This wheel turns the upper half of a small robot and joins it to its axle. Heights are from the top of the upper bearing's inner ring, 23.8 mm across.

1. Drive: 3GT belt, 9 mm wide, 264 mm long, mid-height 13, from an 18-tooth pulley 74.3 mm away. Peak 3.0 N m.
2. Axle: 20.04 mm press seat from height 0 to 10, then a head 25 mm across and 3 high.
3. Fixed hub top at height 4.
4. Deck underside at height 20: 30 mm centring bore, four M3 screws at radius 21 (30°, 150°, 210°, 330°), 3 mm dowel at 0°.
5. Two side plates, inner faces 42 mm apart, have rough lower edges at height 20. They must not bear on the wheel.
6. A 5 mm stop pin points down at radius 21, 180°, and takes 143 N. A 4 x 2 mm magnet faces down at radius 22, 147°.
7. Five a year.

The belt length and centre distance call for 56 teeth, 52.7 mm over the tips. A blank is turned from aluminium 6061 and the teeth are milled, since no tooling pays at five a year. It is anodised black.

A nose 23.5 mm across and 5 mm long rests on the inner ring alone and holds the teeth 1 mm above the hub. The 20 mm bore grips the axle over 10 mm. Above it a 26 mm well sinks the axle's head below the deck.

The toothed face is 13 mm high, and a 55 mm flange closes it at the top. On the flange a spigot 2 mm high centres the deck. Steps 0.6 mm deep on both sides leave a band 40.8 mm wide, so only the deck seats and the plates' edges stay clear.

The stop pin's hole is reamed 9.5 mm deep and keeps 1.7 mm of metal to the tooth roots. The magnet has a glued pocket.

The model, in build123d:

```python
"""Pan pulley. Its z = 0 is the lower end of the teeth, 5 mm above the top of the bearing's inner ring.

HUB_Z, PAN_PULLEY_Z, AXLE_HEAD_Z and DECK_Z are heights above the floor.
"""

import functools
import math
from build123d import *

M3 = 3
M3_CORE = 2.5
SHORT_TAP = (6.5, 7.5)
LONG_TAP = (8.5, 9.5)
DOWEL_D = 3
DOWEL_HOLE = (6, 6.5)
DOWEL_CORE = DOWEL_D - 0.1
LEAD_IN = 0.4
SLIP, PRESS = 0.02, 0.02  # play of a part that slides in, and interference of one that is pressed in
DOWEL_TIGHT = DOWEL_D - PRESS
PAN_BEARING = (20, 32, 7, 23.8)  # ISO 15 size 6804
HUB_Z = 114
PAN_SEAT_DEPTH = 32
PITCH = 3
BELT_LAND = 0.38
GROOVE_W = 1.8
GROOVE_DEPTH = 1.17
TOOTH_EDGE = 0.25
PAN_TEETH = 56
PAN_PULLEY_Z, PAN_FACE, PAN_FLANGE_D = 151, 13, 55
PAN_NOSE_D, SPIGOT_D, SPIGOT_H = 23.5, 30, 2
PLATE_RELIEF = 0.6  # a step under each side plate, so that only the deck seats on the pulley
AXLE_HEAD_D = 25
AXLE_HEAD_Z = 156
DECK_SCREW_R, DECK_SCREW_ANGLES = 21, (30, 150, 210, 330)
DECK_DOWEL_AT = (DECK_SCREW_R, 0)  # clocks the deck on the pan pulley, in a radial slot
PAN_TRAVEL = 150
PAN_STOP_R = 21
PAN_PIN_D = 5
HOME_SHORT = 3  # the magnet passes a home switch in the fixed hub this many degrees before one end of the pan travel
PAN_MAGNET_R = 22
MAGNET_D = 4
MAGNET_H = 2
GLUE_GAP = 0.1
DECK_Z = 166
NECK_W = 42


def polar(r, angle, centre=(0, 0)):
    return centre[0] + r * math.cos(math.radians(angle)), centre[1] + r * math.sin(math.radians(angle))


def pitch_r(teeth):
    return teeth * PITCH / (2 * math.pi)


def tip_r(teeth):
    return pitch_r(teeth) - BELT_LAND


def groove_r(teeth):
    return tip_r(teeth) - GROOVE_DEPTH + GROOVE_W / 2


UP = (Align.CENTER, Align.CENTER, Align.MIN)
DOWN = (Align.CENTER, Align.CENTER, Align.MAX)


def mouth(at, inward):
    """The place of a hole that starts at a point and runs that way."""
    return Location(Plane(origin=at, z_dir=-Vector(inward)))


def turned(profile):
    """A solid of revolution about z, from (radius, height) points."""
    with BuildPart() as piece:
        with BuildSketch(Plane.XZ):
            Polygon(*dict.fromkeys(((0, profile[0][1]), *profile, (0, profile[-1][1]))), align=None)
        revolve(axis=Axis.Z)
    return piece.part


@functools.cache
def blind_hole(d, core, depths):
    """A tapped or reamed hole down from z = 0, with the rest of its drilled hole and the drill's point."""
    full, deep = depths
    return turned(((0, -deep - 0.3 * core), (core / 2, -deep), (core / 2, -full), (d / 2, -full), (d / 2, 0)))


def tapped_m3(depths=SHORT_TAP):
    return blind_hole(M3, M3_CORE, depths)


def dowel_hole(d):
    return blind_hole(d, DOWEL_CORE, DOWEL_HOLE)


@functools.cache
def toothed(teeth):
    """A pulley's section, with a groove on +x."""
    with BuildSketch() as section:
        Circle(tip_r(teeth))
        with PolarLocations(groove_r(teeth), teeth):
            Circle(GROOVE_W / 2, mode=Mode.SUBTRACT)
        fillet(section.vertices(), TOOTH_EDGE)
    return section.sketch


def rims(piece, d):
    """The circular edges of that diameter, from the lowest up."""
    return piece.edges().filter_by(GeomType.CIRCLE).filter_by(lambda e: abs(2 * e.radius - d) < 0.005).sort_by(Axis.Z)


PAN_NOSE_L = PAN_PULLEY_Z - HUB_Z - PAN_SEAT_DEPTH
PAN_PULLEY_H = DECK_Z - PAN_PULLEY_Z
AXLE_WELL_D = AXLE_HEAD_D + 1
DECK_SEAT_W = NECK_W - 2 * PLATE_RELIEF
DECK_SCREWS = [polar(DECK_SCREW_R, a) for a in DECK_SCREW_ANGLES]
PAN_PIN_HOLE = (PAN_PIN_D - PRESS, PAN_PIN_D - 0.1, (9.5, 10.5))  # reamer, drill and their depths
PAN_MAGNET_AT = polar(PAN_MAGNET_R, PAN_TRAVEL - HOME_SHORT)

with BuildPart() as pulley:
    extrude(toothed(PAN_TEETH), PAN_FACE)
    Cylinder(PAN_NOSE_D / 2, PAN_NOSE_L, align=DOWN)
    with Locations((0, 0, PAN_FACE)):
        Cylinder(PAN_FLANGE_D / 2, PAN_PULLEY_H - PAN_FACE, align=UP)
    with Locations((0, 0, PAN_PULLEY_H)):
        Cylinder((SPIGOT_D - 2 * SLIP) / 2, SPIGOT_H, align=UP)
        with GridLocations(0, DECK_SEAT_W + PAN_FLANGE_D, 1, 2):
            Box(PAN_FLANGE_D, PAN_FLANGE_D, PLATE_RELIEF, align=DOWN, mode=Mode.SUBTRACT)
    with Locations((0, 0, PAN_PULLEY_H + SPIGOT_H)):
        CounterBoreHole(PAN_BEARING[0] / 2, AXLE_WELL_D / 2, DECK_Z + SPIGOT_H - AXLE_HEAD_Z)
    chamfer([rims(pulley, SPIGOT_D - 2 * SLIP)[-1], rims(pulley, PAN_BEARING[0])[-1]], LEAD_IN)
    with Locations(*[(*p, PAN_PULLEY_H) for p in DECK_SCREWS]):
        add(tapped_m3(LONG_TAP), mode=Mode.SUBTRACT)
    with Locations((*DECK_DOWEL_AT, PAN_PULLEY_H)):
        add(dowel_hole(DOWEL_TIGHT), mode=Mode.SUBTRACT)
    with Locations(mouth((-PAN_STOP_R, 0, 0), (0, 0, 1))):
        add(blind_hole(*PAN_PIN_HOLE), mode=Mode.SUBTRACT)
    with Locations(PAN_MAGNET_AT):
        Cylinder((MAGNET_D + GLUE_GAP) / 2, MAGNET_H, align=UP, mode=Mode.SUBTRACT)

result = pulley.part
```
